- Output of a robot's wrist drive: joins reducer and bearing to the next link. 120 N m peak.
- Datum: the link's face; heights run into the drive.
- Link: Ø56 bore, sixteen M3 × 16 on 77 driven from the drive's side, Ø4 dowel at radius 34.
- On the last joint a tool flange comes instead, with eight M5 on 68 from outside, and a cable coupling with two M3 on 38.
- Bearing's inner ring: bore 38, from 11.5 to 21.5, eight M4 on 49.
- Flexspline boss Ø35 with a 0.2 shim, its face at 20.5, eight M5 on 26.
- Cable tube Ø15, bore 12, down to 9.5; a Ø14 bush below it.
- A fixed housing with an 86 bore surrounds it; the gap must keep out dust and splashes.
- 400 a year.

Five screw circles meet in a disc that must turn inside an 86 mm bore, so strength per millimetre decides: 7075, turned, then drilled. One piece serves both wrist joints, with the tool's threads always in it.

The rim is Ø85.4 and 10 thick. A groove in it holds a 2 mm rubber ring against the housing. The M3 heads are sunk 3.5 mm and leave only 1.2 mm of metal to the rim, the price of a slim wrist. At about 3.5 kN each and a friction of 0.15, they hold 16 × 3,500 × 0.15 × 0.0385 = 323 N m.

A hub of Ø37.985 centres the bearing, and a recess in its end centres the flexspline; both have 0.015 mm of play, so the gear runs true. A step lifts the bearing's inner ring 1.5 mm over the flange, which keeps its fixed outer ring clear. The cable tube is glued into the Ø15.1 bore.

The model, in CadQuery:

```python
"""Small output flange."""

import math
import cadquery as cq

EDGE = 0.5  # lead-in chamfer
GEAR_PILOT = 0.015  # a pilot that centres the reducer has this much play on the diameter: the four such fits between its two splines let them stand 0.03 off at most
PORT_PLAY = 0.12  # and this much in a port, whose bore is milled
BOND = 0.1  # glue gap on the diameter
PITCH = {3: 0.5, 5: 0.8}
TAP_DRILL = {3: 2.5, 5: 4.2}
CLEARANCE = {3: 3.4}
COUNTERBORE = {3: 6}

STEP = 1.5  # the output bearing stands this far over the flange
RING_DROP = 3  # its inner ring is this much lower than its outer ring
REGISTER = 2  # depth of the pilots within the stack
SHIM = 0.2  # friction shim under the flexspline's boss, whose small screw circle would hold the peak torque on bare metal with little to spare
BUSH_WALL = 1
GAP_GROOVE_Z = 2.2

# Diameters unless they say otherwise. Names in z_ are heights over the link's face.
port_bore, port_pilot = 56, 3
dowel, dowel_x = 4, 34
flange = 10
gap_cord, gap_wide = 2, 2.65
output_bore, output_outer, output_width = 38, 86, 13
rollers = 64
cup = 22
boss, boss_height = 35, 6
tube_bore = 12
steady_bore = 15
coupling_foot = 3

z_bearing = flange + STEP
z_hub = z_bearing + output_width - RING_DROP + 1
z_boss = z_hub - REGISTER
z_shim = z_boss - SHIM


def broken(profile):
    """The corners of a turned profile; a third number on a corner is its chamfer."""
    points = []
    for before, corner, after in zip([profile[-1], *profile], profile, [*profile[1:], profile[0]]):
        if len(corner) == 2:
            points.append(corner)
            continue
        for other in (before, after):
            share = corner[2] / math.dist(corner[:2], other[:2])
            points.append(tuple(a + (b - a) * share for a, b in zip(corner[:2], other[:2])))
    return points


def top(z):
    return cq.Workplane("XY", origin=(0, 0, z))


def under(z):
    return cq.Workplane(cq.Plane(origin=(0, 0, z), xDir=(1, 0, 0), normal=(0, 0, -1)))


rim, pilot, hub, step = output_outer / 2 - 0.3, (port_bore - PORT_PLAY) / 2, (output_bore - GEAR_PILOT) / 2, rollers / 2 - 2
# Groove of the ring that closes the turning gap: floor radius, lower and upper flank.
floor, low, high = output_outer / 2 - 0.88 * gap_cord, GAP_GROOVE_Z, GAP_GROOVE_Z + gap_wide
sleeve, z_sleeve = (steady_bore + BOND) / 2, z_boss - cup / 2 - 1
bore = tube_bore / 2 + BUSH_WALL
seat = (boss + GEAR_PILOT) / 2

# Half section, as (radius, z)
profile = [
    (bore, -port_pilot, EDGE), (pilot, -port_pilot, EDGE), (pilot, 0),
    (rim, 0, EDGE), (rim, low), (floor, low), (floor, high), (rim, high), (rim, flange, EDGE),
    (step, flange), (step, z_bearing), (hub, z_bearing), (hub, z_hub, 0.3),
    (seat, z_hub, 0.3), (seat, z_shim), (sleeve, z_shim, EDGE), (sleeve, z_sleeve), (bore, z_sleeve),
]

piece = cq.Workplane("XZ").polyline(broken(profile)).close().revolve(360, (0, 0, 0), (0, 1, 0))

# Port screws, heads sunk, and the dowel
piece = (
    piece.copyWorkplane(top(flange))
    .polarArray(77 / 2, 11.25, 360, 16)
    .cboreHole(CLEARANCE[3], COUNTERBORE[3], 3 + 0.5)
    .copyWorkplane(top(flange))
    .pushPoints([(dowel_x, 0)])
    .hole(dowel)
)

# M4 threads for the bearing's inner ring, right through
piece = piece.copyWorkplane(top(z_bearing)).polarArray(49 / 2, 0, 360, 8).hole(4)

# Blind M5 threads for the flexspline's boss, each over its tap drill
boss_depth = 16 - boss_height + 2
piece = (
    piece.copyWorkplane(top(z_shim))
    .polarArray(26 / 2, 22.5, 360, 8)
    .cboreHole(TAP_DRILL[5], 5, boss_depth, depth=boss_depth + 3 * PITCH[5])
)

# Tool side: M5 threads for the tool flange, blind M3 threads for the coupling
coupling_depth = 10 - coupling_foot + 1
piece = (
    piece.copyWorkplane(under(0))
    .polarArray(68 / 2, 22.5, 360, 8)
    .hole(5)
    .copyWorkplane(under(-port_pilot))
    .polarArray(38 / 2, 22.5, 360, 2)
    .cboreHole(TAP_DRILL[3], 3, coupling_depth, depth=coupling_depth + 3 * PITCH[3])
)

result = piece
```
